The levelling head of a concrete screed hangs from two lifting rods. At the left rod it must tilt freely sideways, by up to 15°, but not move. A pair of these lugs, one on each side of the rod, forms that joint.

Datum: the pin's axis.

- Pin: 16 mm shoulder, running through both lugs and the rod, without noticeable play.
- Rod: 35 mm across, ending 22 mm below the axis. The lugs stand 36 mm apart.
- Steel foot plate: top face 32 mm below the axis.
- Bolt heads on the plate: centres 68 mm to each side along the lug and 48 mm out from the rod's centre.
- A 30 mm washer bears on the lug.
- Worst load: 14 kN up or down on the pair, with 750 N across the lugs, acting 278 mm below the axis.
- Wet concrete and vibration; 400 a year.

Play at this pin shows directly in the floor, so the bore matters more than the strength. The lug is laser-cut from 10 mm S355 and welded to the foot plate. Its 16 mm hole is then reamed in line with its twin, because welding pulls the two out of line. The model shows the finished hole, so the laser must cut it at 15 mm to leave metal for this.

Each lug takes 7 kN, and the push adds 750 × 278 / 46 = 4.5 kN to one of them. On 16 × 10 mm of bore 11.5 kN is 72 MPa, a fifth of the steel's yield strength, so the bore isn't crushed. But it is several times what plain steel can rock under in gritty water without wear, and the lug has no bush. With the head set down on blocks, the pin must therefore be drawn, cleaned and greased every week, and the foot plate with its lugs, which is only bolted on, changed as soon as play can be felt.

The outline is a trapezium, 96 mm wide at the foot and narrowing upward. The wide foot gives a long weld against the 750 N across the lug and stays clear of the bolt heads. Above the axis it rises 30 mm, so 22 mm of steel covers the hole and the 30 mm washer has a full seat. The top corners are rounded to 12 mm.

The model, in OpenSCAD:

```openscad
// Foot lug.

$fn = 96;

FOOT_PIN_Z = 575;
FOOT_PIN_D = 16;
HEAD_TOP = 535;
FOOT_T = 8;

FOOT_LUG_T = 10;

foot = HEAD_TOP + FOOT_T - FOOT_PIN_Z;
foot_x = 48;   // half width at the foot
top_x = 26;    // half width at the top, before rounding
top_y = 30;
top_r = 12;
eps = 0.01;

// The top corners are rounded, the foot corners stay sharp.
module outline() {
    turn = atan2(top_y - foot, foot_x - top_x);
    cx = top_x - top_r * tan(turn / 2);
    cy = top_y - top_r;
    steps = 24;
    arc = [for (i = [0 : steps])
        let (a = 90 - turn + turn * i / steps)
        [cx + top_r * cos(a), cy + top_r * sin(a)]];

    polygon(concat(
        [[-foot_x, foot], [foot_x, foot]],
        arc,
        [for (i = [steps : -1 : 0]) [-arc[i][0], arc[i][1]]]
    ));
}

linear_extrude(height = FOOT_LUG_T, center = true)
    difference() {
        outline();
        circle(d = FOOT_PIN_D);
    }
```
